This body holds the gearing of a vehicle's screw jack and bolts to a deck with a 60 mm opening under the lift axis. Measured from the deck plane and that axis, four M16 bolts stand 57 mm to each side, 58 mm behind and 110 mm in front; an 81 mm wheel turns on a 78 mm thrust bearing seated at 26 mm, with a 55 mm hub below it down to 14 mm; a 46 mm worm lies crosswise, 56 mm in front and 61.5 mm up, in 47 mm bearing cups, with covers at 57.5 mm to each side on three M6 screws (61 mm circle, one at the top). An M95 x 2 cover with a 90 mm pilot closes the top at 118.5 mm, and an M52 x 1.5 tube enters 10 mm from below. Four screws with 4 mm dog points lock the cover to the rim on a 108 mm circle; their holes, 4 mm deep, are drilled through the cover once it has set the thrust bearings. It bears 24 kN downward and 2.3 kN along the worm, holds grease, and carries an M10 filler and a 48 x 34 mm nameplate; 300 are needed a year.

The shape is a closed room with two crossing bores, so it is sand cast in iron on one cross-shaped core. The base is milled first, and every other cut is taken from it.

The thrust seat stands on 26 mm of iron. The bearing is wider than the deck opening, so 24 kN passes straight down and hardly bends the floor. The feet are 18 mm thick.

The cored rooms are 86 mm round the wheel and 52 mm round the worm. That leaves 2.5 and 3 mm for rough cast walls. The 47 mm cup bores run through to the room, so the 46 mm worm can be screwed in from the side.

The worm's barrel is 75 mm in diameter, which leaves about 4 mm of iron on each side of the M6 threads. The round collar on top is 120 mm across, 12.5 mm thick outside the cover's thread. The outside is drafted 1° from a parting plane through the lift axis. The nameplate lies in a recess on a sloping pad, where it is protected from knocks.

The model, in build123d:

```python
"""Housing."""

import math
from build123d import *

UP = (Align.CENTER, Align.CENTER, Align.MIN)
DOWN = (Align.CENTER, Align.CENTER, Align.MAX)
RUN = 0.08  # off the diameter of a journal
DRAFT = 1
LEAN = math.tan(math.radians(DRAFT))
DRILL_POINT = 140
CAST_BREAK = 0.8
WORM_Y, WORM_Z = -56, 61.5
BASE_X, BASE_FRONT, BASE_BACK, FOOT_T, FOOT_R = 75, -127, 74, 18, 10
LEDGE_X, LEDGE_T, LEDGE_FRONT, LEDGE_BACK, FOOT_FLARE = 68, 11, -84, 31, 11
FOOT_HOLE, FOOT_HOLES = 17, [(x, y) for x in (-57, 57) for y in (-110, 58)]  # M16 on 168 x 114
FOOT_SINK, FOOT_TOP = FOOT_HOLE + 2 * CAST_BREAK, FOOT_T - (FOOT_HOLES[-1][0] - BASE_X / 2) * LEAN  # the drafted foot's height at its hole
CHAMBER_D, CHAMBER_BACK_D, FLAT_X, FLAT_BACK, FLAT_TOP, HOUSING_TOP = 120, 114, 55, 22, 96, 118.5
RIB_W, RIB_FOOT, RIB_HEAD = 14, 68, 59
BARREL_D, BARREL_END, PLINTH_Y, BLEND = 75, 57.5, -80, 3
PAD_W, PAD_SLOPE, PAD_OUT = 70, 64, 38.2
NAMEPLATE_W = 48
NAMEPLATE_H = 34
NAMEPLATE_DOWN = 37
NAMEPLATE_OUT = 36.2
PIN_PITCH = 42
SEAT_MARGIN, SEAT_R, SEAT_WALL, PIN_D, PIN_DEPTH = 1, 3.5, 1.2, 2, 6.5  # above its wall the seat's rim is chamfered
FILLER_ANGLE, FILLER_OUT, FILLER_BOSS_D, FILLER_THREAD = 42, 43, 20, 10
WHEEL_ROOM_D, WORM_ROOM_D, WORM_ROOM_X = 86, 52, 27  # cored
COVER_THREAD = 95
PILOT_D = 90
TUBE_THREAD = 52
TUBE_THREAD_L = 10
CAP_BOLTS = [(30.5 * math.cos(math.radians(a)), 30.5 * math.sin(math.radians(a))) for a in (90, 210, 330)]
CAP_BOLT_D, CAP_BOLT_DEPTH = 6, 18
THRUST_BORE = 55
THRUST_OD = 78
THRUST_H = 16
THRUST_SEAT = THRUST_OD + RUN  # the housing washers follow the play of the wheel's journals
TAPER_OD = 47
WHEEL_SHOULDER = 19.5
FLOOR_Z = WORM_Z - WHEEL_SHOULDER - THRUST_H
CEILING_Z = WORM_Z + WHEEL_SHOULDER + THRUST_H
LOCK_R = 54
LOCK_TURN = 60
DOG_D = 4
DOG_DEPTH = 4


def polar(radius, count, start=0):
    return [(radius * math.cos(a), radius * math.sin(a)) for a in (math.radians(start + 360 * k / count) for k in range(count))]


LOCK_HOLES = polar(LOCK_R, 4, LOCK_TURN)
COARSE = {2.5: 0.45, 3: 0.5, 4: 0.7, 5: 0.8, 6: 1, 8: 1.25}


def section(*corners):
    """Half the section of a round piece, from corners (radius, z); a third number is a chamfer, or a radius if it is negative."""
    with BuildSketch() as half:
        Polygon(*[corner[:2] for corner in corners], align=None)
        for r, z, size in (corner for corner in corners if len(corner) > 2):
            vertex = half.vertices().sort_by_distance((r, z, 0))[0]
            chamfer(vertex, size) if size > 0 else fillet(vertex, -size)
    return Plane.XZ * half.sketch


def tapped_hole(d, depth):
    """A blind coarse thread from z = 0 downward, with the point of its drill."""
    core = (d - COARSE[d]) / 2
    with BuildPart() as hole:
        revolve(section((0, 0), (d / 2, 0), (d / 2, 2 * COARSE[d] - depth), (core, 2 * COARSE[d] - depth), (core, -depth), (0, -depth - core / math.tan(math.radians(DRILL_POINT / 2)))), Axis.Z)
    return hole.part


def both_mouths(low, high):
    """The two ends of a through hole along z, each looking out of it."""
    return Location((0, 0, low), (180, 0, 0)), Pos(0, 0, high)


def barrel_plane(slope, out, down=0):
    """A plane that looks out from the worm's axis and rises at slope."""
    normal = Vector(0, -math.sin(math.radians(slope)), math.cos(math.radians(slope)))
    return Plane(Vector(0, WORM_Y, WORM_Z) + normal * out - normal.cross(Vector(1, 0, 0)) * down, x_dir=(1, 0, 0), z_dir=normal)


WORM_AXIS = Plane((0, WORM_Y, WORM_Z), x_dir=(0, 1, 0), z_dir=(1, 0, 0))
NAMEPLATE_SEAT = barrel_plane(PAD_SLOPE, NAMEPLATE_OUT, NAMEPLATE_DOWN)
FILLER_SEAT = barrel_plane(FILLER_ANGLE, FILLER_OUT)


def housing_base():
    """Half the base, drafted from the parting at x = 0."""
    off = BASE_X / 2 * LEAN
    flare = lambda x: FOOT_FLARE * (x - FLAT_X) / (BASE_X - FLAT_X)
    with BuildPart() as base:
        with BuildSketch(Plane.XY.offset(-FOOT_T)) as plan:
            Polygon((0, BASE_FRONT - off), (BASE_X, BASE_FRONT + off), *[(x, LEDGE_FRONT - flare(x)) for x in (BASE_X, LEDGE_X)],
                    *[(x, LEDGE_BACK + flare(x)) for x in (LEDGE_X, BASE_X)], (BASE_X, BASE_BACK - off), (0, BASE_BACK + off), align=None)
            fillet(plan.vertices().filter_by_position(Axis.Y, BASE_FRONT + FOOT_R, BASE_BACK - FOOT_R), 5)
            fillet([v for v in plan.vertices() if v.X > 1 and not BASE_FRONT + 1 < v.Y < BASE_BACK - 1], FOOT_R)
        extrude(amount=3 * FOOT_T)
        split(bisect_by=Plane((BASE_X / 2, 0, FOOT_T), z_dir=(LEAN, 0, 1)), keep=Keep.BOTTOM)
        fillet([e for e in base.faces().sort_by(Axis.Z)[-1].edges() if e.center().X > 0.1], 1.5)
    return base.part


def housing_recess():
    """The room over the ledge between two feet."""
    with BuildPart() as recess:
        with BuildSketch():
            Polygon((FLAT_X, LEDGE_FRONT + 0.3), (BASE_X, LEDGE_FRONT + 0.3 - FOOT_FLARE), (BASE_X, LEDGE_BACK - 0.3 + FOOT_FLARE), (FLAT_X, LEDGE_BACK - 0.3), align=None)
        extrude(amount=FOOT_T + BLEND + 2)
        split(bisect_by=Plane((LEDGE_X, 0, LEDGE_T), z_dir=(LEAN, 0, 1)))
        fillet([e for e in recess.edges() if e.center().X < BASE_X - 1 and e.center().Z < FOOT_T + BLEND], BLEND)
    return recess.part


def housing_barrel():
    """Half the worm's barrel on its plinth."""
    with BuildPart() as barrel:
        with BuildSketch(Plane.XY.offset(5)):
            Polygon((0, PLINTH_Y - FLAT_X * LEAN), (FLAT_X, PLINTH_Y), (FLAT_X, 0), (0, 0), align=None)
        extrude(amount=WORM_Z - 5)
        with Locations(WORM_AXIS):
            Cone(BARREL_D / 2 + FLAT_X * LEAN, BARREL_D / 2, FLAT_X, align=UP, rotation=(0, 0, -45))
        fillet([e for e in barrel.edges(Select.NEW) if 1 < e.center().X < FLAT_X - 1 and e.center().Y < WORM_Y], 5)
    return barrel.part


def housing_pad():
    """Half the sloping pad of the nameplate, blended into the barrel."""
    slope = barrel_plane(PAD_SLOPE, PAD_OUT)
    top = [tuple(barrel_plane(PAD_SLOPE, out, -3).origin)[1:] for out in (10, 60)]
    with BuildPart() as pad:
        with BuildSketch(Plane.YZ):
            Polygon(top[1], (BASE_FRONT - 20, 8), (WORM_Y, 8), top[0], align=None)
        extrude(amount=PAD_W / 2, dir=(1, 0, 0))
        add(housing_barrel())
        fillet([e for e in pad.edges(Select.NEW) if abs(e.center().X - PAD_W / 2) < 0.01 and e.center().Y < PLINTH_Y + 5 and e.center().Z > 9], BLEND)
        split(bisect_by=Plane(slope.origin, z_dir=slope.z_dir + Vector(LEAN, 0, 0)), keep=Keep.BOTTOM)
        split(bisect_by=Plane.YZ.offset(PAD_W / 2 + 2 * BLEND + 1), keep=Keep.BOTTOM)
    return pad.part


def housing_skin(stock=0):
    """The outside of the housing; with stock on its machined faces, drafted, it is the casting."""
    r, back, rib = CHAMBER_D / 2, CHAMBER_BACK_D / 2, RIB_W / 2
    flat_front, step = (FLAT_X, -math.sqrt(r**2 - FLAT_X**2)), (math.sqrt(back**2 - (FLAT_BACK + 6) ** 2), FLAT_BACK + 6)
    rib_root = (rib, math.sqrt(back**2 - rib**2))
    with BuildPart() as skin:
        with BuildSketch() as plan:  # the wheel's chamber with its rib
            with BuildLine():
                RadiusArc((0, -r), flat_front, -r)
                Polyline(flat_front, (FLAT_X, FLAT_BACK), step)
                RadiusArc(step, rib_root, -back)
                Polyline(rib_root, (rib, BASE_BACK), (0, BASE_BACK), (0, -r))
            make_face()
            fillet(plan.vertices().filter_by_position(Axis.Y, 0, r), BLEND + 0.5)
        extrude(amount=FLAT_TOP + 10)
        split(bisect_by=Plane((0, RIB_FOOT, FOOT_T), z_dir=(LEAN, 1, (RIB_FOOT - RIB_HEAD) / (FLAT_TOP - FOOT_T))), keep=Keep.BOTTOM)
        add(housing_barrel())
        fillet([e for e in skin.edges(Select.NEW) if e.center().Z > WORM_Z + BARREL_D / 3 and e.center().X > 0.1], BLEND + 1)
        add(housing_pad())
        add(housing_base())
        rising = [e for f in skin.faces() if f.bounding_box().max.Z > FOOT_T + 2 * BLEND and f.center().X > 0.1 for e in f.edges()]
        fillet([e for e in rising if all(abs((e @ t).Z - FOOT_T) < 1 for t in (0, 1)) and e.center().X > 0.1], BLEND)
        add(housing_recess(), mode=Mode.SUBTRACT)
        with BuildPart():  # the round collar under the cover
            revolve(section((0, FLAT_TOP - 4), (FLAT_X - 1, FLAT_TOP - 4), (r, FLAT_TOP), (r, HOUSING_TOP + stock, 0.8), (0, HOUSING_TOP + stock)), Axis.Z)
            split(bisect_by=Plane.YZ)
        with Locations(WORM_AXIS.offset(FLAT_X)):
            Cone(BARREL_D / 2, BARREL_D / 2 - (BARREL_END + stock - FLAT_X) * LEAN, BARREL_END + stock - FLAT_X, align=UP, rotation=(0, 0, -45))
        split(bisect_by=Plane((0, 0, -stock), z_dir=(-LEAN if stock else 0, 0, 1)))
        if stock:
            split(bisect_by=Plane((0, 0, HOUSING_TOP + stock - 0.1), z_dir=(-LEAN, 0, -1)))
        mirror(about=Plane.YZ)
        boss = FILLER_BOSS_D / 2
        revolve(FILLER_SEAT * section((0, stock / 2), (boss, stock / 2), (boss, -3.5, -BLEND), (boss + 10, -12), (0, -12)), Axis(FILLER_SEAT.origin, FILLER_SEAT.z_dir))
    return skin.part


WHEEL_ROOM = [(THRUST_SEAT / 2, FLOOR_Z + 6), (WHEEL_ROOM_D / 2, FLOOR_Z + 10)]
HOUSING_UPPER_BORE = [(COVER_THREAD / 2, HOUSING_TOP, 0.5), (COVER_THREAD / 2, CEILING_Z + 5), (COVER_THREAD / 2 + 0.5, CEILING_Z + 5), (COVER_THREAD / 2 + 0.5, CEILING_Z + 1),
                      (PILOT_D / 2, CEILING_Z + 1, 0.8), (PILOT_D / 2, CEILING_Z - 7), (WHEEL_ROOM_D / 2, CEILING_Z - 7)]
HOUSING_LOWER_BORE = [(THRUST_SEAT / 2, FLOOR_Z), (THRUST_BORE / 2, FLOOR_Z, 0.8), (THRUST_BORE / 2, TUBE_THREAD_L), (TUBE_THREAD / 2, TUBE_THREAD_L), (TUBE_THREAD / 2, 0)]
WORM_ROOM = [(TAPER_OD / 2, WORM_ROOM_X + 3), (WORM_ROOM_D / 2, WORM_ROOM_X), (WORM_ROOM_D / 2 + 0.5, 0)]

barrel_bore = [(TAPER_OD / 2 + 0.8, BARREL_END), (TAPER_OD / 2, BARREL_END - 0.8), *WORM_ROOM]
mouth = HOUSING_UPPER_BORE[0][2]
with BuildPart() as housing:
    add(housing_skin())
    for seat in (Plane.XY, WORM_AXIS.offset(BARREL_END), WORM_AXIS.offset(-BARREL_END), FILLER_SEAT):
        chamfer(housing.faces().filter_by(seat).sort_by_distance(seat.origin)[0].edges(), CAST_BREAK)
    revolve(section((0, HOUSING_TOP), (COVER_THREAD / 2 + mouth, HOUSING_TOP), (COVER_THREAD / 2, HOUSING_TOP - mouth), *HOUSING_UPPER_BORE[1:], *WHEEL_ROOM[::-1], *HOUSING_LOWER_BORE, (0, 0)), Axis.Z, mode=Mode.SUBTRACT)
    revolve(WORM_AXIS * Rot(0, 0, 180) * section((0, BARREL_END), *barrel_bore, *[(r, -x) for r, x in barrel_bore[-2::-1]], (0, -BARREL_END)), Axis(WORM_AXIS.origin, (1, 0, 0)), mode=Mode.SUBTRACT)
    with Locations(*FOOT_HOLES), Locations(*both_mouths(0, FOOT_TOP)):
        CounterSinkHole(FOOT_HOLE / 2, FOOT_SINK / 2, FOOT_T, 90)
    with Locations(*[Location((side * BARREL_END, WORM_Y + y, WORM_Z + z), (0, side * 90, 0)) for side in (1, -1) for y, z in CAP_BOLTS]):
        add(tapped_hole(CAP_BOLT_D, CAP_BOLT_DEPTH), mode=Mode.SUBTRACT)
    with Locations((0, 0, HOUSING_TOP)), Locations(*LOCK_HOLES):
        Cylinder(DOG_D / 2, DOG_DEPTH, align=DOWN, mode=Mode.SUBTRACT)
    with Locations(FILLER_SEAT):
        Cylinder(FILLER_THREAD / 2, FILLER_OUT / 2, align=DOWN, mode=Mode.SUBTRACT)
    with BuildSketch(NAMEPLATE_SEAT) as recess:
        RectangleRounded(NAMEPLATE_W + 2 * SEAT_MARGIN, NAMEPLATE_H + 2 * SEAT_MARGIN, SEAT_R)
    extrude(amount=SEAT_WALL, mode=Mode.SUBTRACT)
    extrude(recess.sketch.moved(Pos(NAMEPLATE_SEAT.z_dir * SEAT_WALL)), amount=2 * CAST_BREAK, taper=-45, mode=Mode.SUBTRACT)
    with Locations(NAMEPLATE_SEAT), GridLocations(PIN_PITCH, 0, 2, 1):
        Cylinder(PIN_D / 2, PIN_DEPTH, align=DOWN, mode=Mode.SUBTRACT)

result = housing.part
```
